A toy frog for children under three has two large eyes on top of its head, 100,000 a year in all. Each sits on a flat wooden surface, from which a fluted 8 mm beech dowel stands up 16 mm at the eye's centre; the two centres are 44 mm apart. Children grip the eyes and chew them, so each must bear a pull of 90 N away from the head. Should one ever come off, it must not fit into the small-parts cylinder of 31.7 mm diameter.

A ball of 40 mm can't enter a 31.7 mm cylinder whichever way it lies, and leaves 4 mm between the two eyes. It has one axis, so it is turned from beech rod, crown first, and parted off at its base.

A full ball would touch the head at a point. Cutting it 18 mm below the centre gives a flat 17 mm across, which seats it square and takes glue.

The dowel hole is 8.05 mm wide, for a glue film, and 17 mm deep. That is 1 mm more than the dowel stands up, so the flat closes on the head before the dowel bottoms. On the dowel alone, 90 N over π × 8 × 16 = 402 mm² is 0.22 MPa, little for a wood joint.

The model, in FreeCAD:

```python
"""Eye."""

import FreeCAD as App
import Part
from FreeCAD import Vector

GLUE_GAP = 0.05  # the hole is this much wider than the dowel that is glued into it
EYE_D = 40
EYE_RISE = 18  # centre above the flat that it sits on
DOWEL_D, DOWEL_L = 8, 25
DOWEL_HOLE_D = DOWEL_D + GLUE_GAP
DOWEL_DEPTH = 9  # it stands on the floor of a blind hole in the upper jaw
EYE_HOLE_DEPTH = DOWEL_L - DOWEL_DEPTH + 1

below = Part.makeCylinder(EYE_D, EYE_D, Vector(0, 0, -EYE_D))
hole = Part.makeCylinder(DOWEL_HOLE_D / 2, EYE_HOLE_DEPTH)

result = Part.makeSphere(EYE_D / 2, Vector(0, 0, EYE_RISE)).cut(below).cut(hole)
Part.show(result)
```
